The operator's console needs its front face. It closes a welded sheet box 1500 mm wide, and frames a drawer and two recessed controls.

Sizes are from the middle of the console's underside:
- The floor, the deck and two side pods butt against the face from behind. The deck's top is at 104 mm. The pods reach from 528 to 750 mm out on each side and are 148.5 mm high.
- The drawer's front is 868 mm wide and stands from 14 to 59 mm up. It passes through the face.
- The control recesses are centred 644 mm out. Inside they are 109 mm wide and 103 mm high, from the underside up.
- The floor's front edge has a notch 158 mm wide in the middle, which must stay open.

Expect knees, forearms and sticky hands. Yearly need: 60.

Everything behind this face is welded sheet, so a flat 2 mm DC01 blank welds to it and takes the same powder coat. The laser cuts all the openings in one go, and no fold is needed: floor, deck and pods stiffen it from behind. Sharp from the laser, the cut edges would scratch hands and forearms, so they are all brushed round by 0.3 mm before welding and coating. The model draws them sharp.

The outline steps from 104 mm at the deck to 148.5 mm at the pods, so one piece covers the whole front and no joint shows.

The drawer opening is 872 mm wide and runs from 12 to 74 mm up. That leaves 2 mm at each side and below, and 15 mm above. A strip 30 mm high remains over it, up to the deck.

The recess openings match the inside of the boxes, 109 x 103 mm, so no edge stands in the way of a hand. They are open at the bottom, where the floor closes them. The notch starts 158 mm wide at the underside and narrows toward the drawer opening. With plain corners it would meet the opening 126 mm wide, and leave a bare 37° point of sheet on each side, where fingers and knees come. Both points are therefore rounded to a radius of 3 mm, and the notch is 138 mm wide at its narrowest.

The model, in CadQuery:

```python
"""Fascia."""

import cadquery as cq

SIDES = (-1, 1)
WIDTH = 1500
HALF = WIDTH / 2
TABLE = 765
THIN = 1.5
SHEET = 2
FRAME_TOP = 615
RIM_H = TABLE - FRAME_TOP
POD_W = 222
POD_H = RIM_H - THIN
DECK = 104
DECK_HALF = HALF - POD_W
RECESS_X = 644
RECESS_W = 109
RECESS_H = 103
DRAWER_W = 868
DRAWER_Z = 14
DRAWER_H = 45
NOTCH = (79, 63)


def mirrored(corners):
    """The right half of an outline, from the bottom up, and its image on the left."""
    return corners + [(-u, v) for u, v in reversed(corners)]


# Its cut edges are brushed round by 0.3 before it is welded and coated. They are drawn sharp
fascia = (
    cq.Workplane("XZ")
    .polyline(mirrored([(HALF, 0), (HALF, POD_H), (DECK_HALF, POD_H), (DECK_HALF, DECK)]))
    .close()
    .extrude(-SHEET)
)
recesses = (
    cq.Workplane("XZ")
    .pushPoints([(s * RECESS_X, RECESS_H / 2) for s in SIDES])
    .rect(RECESS_W, RECESS_H)
    .extrude(-SHEET)
)
gap, sill = DRAWER_W / 2 + 2, DRAWER_Z - 2
drawer = (
    cq.Workplane("XZ")
    .polyline(mirrored([(NOTCH[0], 0), (NOTCH[1], sill), (gap, sill), (gap, DRAWER_Z + DRAWER_H + 15)]))
    .close()
    .extrude(-SHEET)
)
fascia = (
    fascia.cut(recesses)
    .cut(drawer)
    .edges(cq.selectors.BoxSelector((-NOTCH[1] - 1, 0, sill - 1), (NOTCH[1] + 1, SHEET, sill + 1)))
    .fillet(3)  # the radius blunts the points beside the notch
)

result = fascia
```
